- Goes into the sheet-metal belly of a drone, to keep electric leads from chafing on the metal and the floor from drumming.
- The floor is a flat hexagon, 308 mm across flats, with a corner on the +x axis. All positions count from its centre.
- Six M3 spacers, 5.5 mm across flats, stand on it at radius 155 mm, one towards each corner.
- A battery drawer 133 mm wide slides along y, 1.5 mm above the floor. It leaves over the +y edge; its full width stops at y = -61, and the housing of its plug, 37 mm wide about x = -36, at y = -86.
- The drawer's two fixed rails, at x = ±69 to ±71 mm, also end 1.5 mm above the floor. So does the power module's fixed pocket, at x = -57 to -15 and y = -126 to -64 mm.
- Leads 3 mm thick lie beside the drawer and behind it. They carry the battery's current without a fuse. Five of them come down from the power board at x = 11 to 46 and y = -77.5 to -86 mm. Another, a red one, runs along y = -153 mm from x = 12 to -24.
- A drain hose 6 mm thick passes through the floor at x = 57, y = -71 mm, in a hole of 8 mm.
- Vibration from rotors at 82 to 137 Hz; some damp.
- Quantity: one a year.

A soft sheet has to cover the floor wherever leads lie, and stay out of the drawer's way. Closed-cell foam takes up no water, and a self-adhesive sheet needs no fixings. It is cut by laser straight from the outline, so a single piece needs no cutting die.

The foam is 2 mm thick. The rails and the pocket end 1.5 mm above the floor, so they press 0.5 mm into it and hold the metal still.

The same thickness would drag on the drawer. A bay 135 mm wide is therefore cut out from y = -75 to the edge, 1 mm wider than the drawer on each side. The rails still land on foam, because their inner faces are 1.5 mm outside the cut.

The plug's housing reaches further back than the drawer, but a bay cut to y = -88.5 at full width would also bare floor that leads cross. Behind the drawer, five supply leads would run over up to 22 mm of bare metal, and a red and a black one chafed through there would short the battery through the floor. So only a notch 39 mm wide, centred on x = -36, goes on to y = -88.5 for the housing. The bay still clears the drain hose by 1 mm.

The hexagon is 300 mm across flats, 4 mm short of the floor's edge all round. Holes of 8 mm clear the spacers.

The hexagon alone would miss a lead too. The red one along y = -153 would run over bare metal, because the hexagon ends at y = -150. A tab from x = -30 to 30 therefore goes on to the floor's edge at y = -154.

The model, in FreeCAD:

```python
"""Floor liner."""

import math

import FreeCAD as App
import Part
from FreeCAD import Vector

DECK_SCREWS = [104.5, 155]
LINER_APOTHEM = 150
LINER_T = 2
TAB = (60, 4)     # width, and reach beyond the hexagon, under the lead at y = -153
BAY_Y = -75       # behind the drawer and the drain hose, in front of the supply leads
BATTERY = (130, 177, 17)
BATTERY_Y = 30
DRAWER_WALL = 1.3
SNUG = 0.2
DRAWER_W = BATTERY[0] + 2 * (SNUG + DRAWER_WALL)
PLUG = (34, 20, 15)
PLUG_X = -36
PLUG_W = PLUG[0] + 2 * (SNUG + DRAWER_WALL)     # over the plug's housing
PLUG_LEAD = 6
MODULE_GAP = 4
PLUG_Y = BATTERY_Y - BATTERY[1] / 2 - PLUG_LEAD - PLUG[1]     # inner face of the battery's plug


def polar(radius, count):
    angles = [2 * math.pi * i / count for i in range(count)]
    return [Vector(radius * math.cos(a), radius * math.sin(a), 0) for a in angles]


def notch(x, y, width):
    box = Part.makeBox(width, 2 * LINER_APOTHEM, LINER_T + 2, Vector(x - width / 2, y, -1))
    return box.makeFillet(3, [e for e in box.Edges if e.BoundBox.ZLength > 1])


corners = polar(LINER_APOTHEM / math.cos(math.pi / 6), 6)
liner = Part.Face(Part.makePolygon(corners + corners[:1])).extrude(Vector(0, 0, LINER_T))
tab = Part.makeBox(TAB[0], 2 * TAB[1], LINER_T, Vector(-TAB[0] / 2, -LINER_APOTHEM - TAB[1], 0))
liner = liner.fuse(tab).removeSplitter()

liner = liner.cut(notch(0, BAY_Y, DRAWER_W + 2))
liner = liner.cut(notch(PLUG_X, PLUG_Y - MODULE_GAP, PLUG_W + 2))   # notch for the plug's housing
for p in polar(DECK_SCREWS[1], 6):
    liner = liner.cut(Part.makeCylinder(4, LINER_T + 2, p - Vector(0, 0, 1)))

result = liner.removeSplitter()
Part.show(result)
```
